Here's the front panel that carries a cart's operator controls. Depth counts from the cabinet's end wall, y from the centre line, z from the cabinet's base.

Four M5 posts on the wall end at depth 23, at y ±325, z 305 and 665. A foam seal, 8 thick and 15 wide, frames the area from z 265 up and wants squeezing to 5. A separate 2 mm rim is welded round the sides and top: inner faces at y ±373 and z 748, corner radius 58, depth 5 to 25. Lamps sit just below z 265.

Controls, all with bodies reaching back through the wall:
- terminal, body 219 x 149 at z 540, screws M4 at y ±118, z 480 and 600
- stop buttons, 22 mm, at y ±250, z 600
- two 22 mm buttons at y ±70, z 390
- 22 mm key switch at y 0, z 390, with a 3 wide lug reaching 12.6 up

Dusty hall. 40 a year.

The posts set the plane: a flat 2 mm face whose back rests on them at depth 23, held by screws through four 5.5 mm holes.

Rim and face together form a shallow box. The rim closes the sides and top, so the face needs only its lower edge folded back. That lip runs from depth 25 to 5 and squeezes the seal's bottom strip by 3 mm. It also stiffens the edge that has no rim.

The outline fills the rim: 746 wide, up to z 748, with 58 mm upper corners. It starts at z 265, clear of the lamps.

The terminal's opening is 220 x 150, half a millimetre clear all round, with four 4.5 mm holes beside it. Buttons get 22.5 mm holes. The key switch's hole has a notch 3.2 wide up to 12.9 above its centre, so the switch can't turn with the key.

DC01 is laser cut with every opening, bent once, welded to the rim and coated.

CAD program (OpenSCAD, mm):

```openscad
// Fascia. x counts outward from the lip's free edge, which lies at depth 5; y and z are as in the brief.

$fn = 96;

SIDES = [-1, 1];
CLEAR_4 = 4.5;  // screw holes, ISO 273 medium
CLEAR_5 = 5.5;
HALF = 375;
SKIN = 2;
CAB_H = 750;
CAB_R = 60;
FASCIA_LOW = 265;
FASCIA_D = 18;
FASCIA_SCREWS = [for (y = [-325, 325], z = [305, 665]) [y, z]];
TERMINAL_W = 220;
TERMINAL_H = 150;
TERMINAL_Z = 540;
TERMINAL_SCREWS = [for (y = [-118, 118], z = [-60, 60]) [y, z]];
BUTTON_HOLE = 22.5;
BUTTONS_HIGH = [250, 600];
RESET_AT = [-70, 390];  // IEC 60947-5-1 cut-outs
KEY_SWITCH_AT = [0, 390];
RELEASE_AT = [70, 390];
KEY_NOTCH = [3.2, 12.9];
EPS = 0.1;

function arc(centre, r, from, to, steps = 24) =
    [for (i = [0:steps]) let (a = from + (to - from) * i / steps) centre + r * [cos(a), sin(a)]];

// The section of bent sheet, in x and z; radius is the inside one.
module folded(t, radius) {
    out = FASCIA_D + t;
    bend = [out - t - radius, FASCIA_LOW + t + radius];
    polygon(concat(
        [[0, FASCIA_LOW]],
        arc(bend, radius + t, -90, 0),
        [[out, CAB_H], [out - t, CAB_H]],
        arc(bend, radius, 0, -90),
        [[0, FASCIA_LOW + t]]
    ));
}

module rounded(w, h, r, centre = [0, 0]) {
    translate(centre)
        offset(r)
            square([w - 2 * r, h - 2 * r], center = true);
}

// The cabinet's section from low up, smaller by inset.
module arch(inset, low) {
    half = HALF - inset;
    top = CAB_H - inset;
    r = CAB_R - inset;
    hull() {
        translate([-half, low])
            square([2 * half, 1]);
        for (s = SIDES)
            translate([s * (half - r), top - r])
                circle(r, $fn = 288);
    }
}

module holes(d, points) {
    for (p = points)
        translate(p)
            circle(d = d);
}

// The front seen along x, with its openings.
module front() {
    difference() {
        arch(SKIN, FASCIA_LOW - EPS);
        rounded(TERMINAL_W, TERMINAL_H, 4, [0, TERMINAL_Z]);
        holes(CLEAR_4, [for (p = TERMINAL_SCREWS) p + [0, TERMINAL_Z]]);
        holes(CLEAR_5, FASCIA_SCREWS);
        holes(BUTTON_HOLE, [for (s = SIDES) [s * BUTTONS_HIGH[0], BUTTONS_HIGH[1]]]);
        holes(BUTTON_HOLE, [RESET_AT, KEY_SWITCH_AT, RELEASE_AT]);
        translate(KEY_SWITCH_AT - [KEY_NOTCH[0] / 2, 0])
            square(KEY_NOTCH);
    }
}

module fascia() {
    intersection() {
        rotate([90, 0, 0])
            linear_extrude(2 * HALF, center = true)
                folded(SKIN, SKIN);
        translate([-EPS, 0, 0])
            rotate([90, 0, 90])
                linear_extrude(FASCIA_D + SKIN + 2 * EPS)
                    front();
    }
}

fascia();
```
